Inside a hollow robot joint, the motor's rotor must be fixed to the reducer's input shaft. Datum: the shaft's end face, z = 0, with z pointing away from the reducer.

- Shaft: head 27 mm in diameter and 6.1 mm high, bore 14 mm. Its end has six evenly spaced M3 threads on a 20.5 mm circle, 4.5 mm deep.
- Rotor: bore 26 mm, length 12 mm. It must stand from z = 1.5 to 13.5, so that it is centred in its stator.
- Encoder ring: 5 mm high, directly above the rotor. Its bore is 26 mm over the lower 2.5 mm, and 28 mm above that to clear screw heads.
- A cable tube of 12 mm outside diameter runs through the middle and does not turn with the shaft.
- The stator's windings leave a radius of 18.9 mm free.
- Peak torque 0.36 N m at up to 1,500 rpm.
- 240 a year.

The encoder reads this hub's run-out, so every seat has to share one axis. Turning does that, and 6061-T6 keeps the inertia low. The blank is turned in two chuckings, then drilled in a jig and anodised.

A skirt 2.5 mm deep fits over the 27 mm shaft head with 0.04 mm of play and centres the hub. The skirt's upper edge, at z = 1.5, is the shoulder on which the rotor stands. At 15.5 mm radius it clears the windings by 3.4 mm.

Rotor and encoder ring are bonded to a 25.96 mm spigot. Over the rotor's 12 mm length the peak torque shears the bond by only 0.03 MPa, so no key is needed.

The hub ends at z = 16.5. Three M3 x 20 screws pass through it and reach 3.5 mm into the shaft. The 14 mm bore continues the shaft's own and leaves 1 mm round the cable tube.

CAD program (build123d, mm):

```python
"""Rotor hub. The shaft's end face, z = 0 in the brief, is at z = 32.5 here."""

import math
from build123d import *

LEAD_IN = 0.5
UP = (0, 0, 1)
RIGHT = (1, 0, 0)
BACK = (0, 1, 0)
HANGING = (Align.CENTER, Align.CENTER, Align.MAX)
INPUT_D = 27
INPUT_Z = 32.5
INPUT_CIRCLE = 20.5
GEAR_BORE = 14
STATOR_Z = 36
ROTOR = (33.8, 26, 12)
HUB_TOP = 49


def polar(radius, angle, centre=(0, 0)):
    return centre[0] + radius * math.cos(math.radians(angle)), centre[1] + radius * math.sin(math.radians(angle))


def ring_of(circle, count, start=0, centre=(0, 0)):
    return [polar(circle / 2, start + 360 * k / count, centre) for k in range(count)]


def at_z(points, z):
    return [(x, y, z) for x, y in points]


def facing(point, way):
    """A place whose z points that way."""
    return Plane(origin=point, z_dir=way, x_dir=RIGHT if abs(way[0]) < 0.9 else BACK).location


def outline(points):
    """A face through corners (x, y) or (x, y, radius)."""
    spots, runs = [Vector(p[0], p[1]) for p in points], []
    for k, p in enumerate(points):
        here, radius = spots[k], p[2] if len(p) > 2 else 0
        a, b = (spots[k - 1] - here).normalized(), (spots[(k + 1) % len(spots)] - here).normalized()
        half = math.acos(max(-1, min(1, a.dot(b)))) / 2
        back = radius / math.tan(half) if radius else 0
        crown = here + (a + b).normalized() * (radius / math.sin(half) - radius) if radius else None
        runs.append((here + a * back, crown, here + b * back))
    edges = []
    for (start, crown, end), following in zip(runs, runs[1:] + runs[:1]):
        if crown is not None:
            edges.append(Edge.make_three_point_arc(start, crown, end))
        if (following[0] - end).length > 1e-6:
            edges.append(Edge.make_line(end, following[0]))
    face = Face(Wire(edges))
    return face if face.normal_at().Z > 0 else -face


def turned(profile, mode=Mode.ADD):
    """Revolves corners (radius, z) about Z."""
    revolve(Plane.XZ * outline(profile), Axis.Z, mode=mode)


def drill(spots, way, d, depth):
    """Holes from spots on a face that looks that way."""
    with Locations(*[facing(spot, way) for spot in spots]):
        Cylinder(d / 2, depth, align=HANGING, mode=Mode.SUBTRACT)


INPUT_SCREWS = ring_of(INPUT_CIRCLE, 3)
HUB_PROFILE = [(INPUT_D / 2 + 0.02, INPUT_Z - 2.5), (15.5, INPUT_Z - 2.5), (15.5, STATOR_Z - 2), (ROTOR[1] / 2 - 0.02, STATOR_Z - 2), (ROTOR[1] / 2 - 0.02, HUB_TOP - LEAD_IN),
               (ROTOR[1] / 2 - 0.02 - LEAD_IN, HUB_TOP), (GEAR_BORE / 2, HUB_TOP), (GEAR_BORE / 2, INPUT_Z), (INPUT_D / 2 + 0.02, INPUT_Z)]

with BuildPart() as hub:
    turned(HUB_PROFILE)
    drill(at_z(INPUT_SCREWS, HUB_TOP), UP, 3.2, HUB_TOP - INPUT_Z)

result = hub.part
```
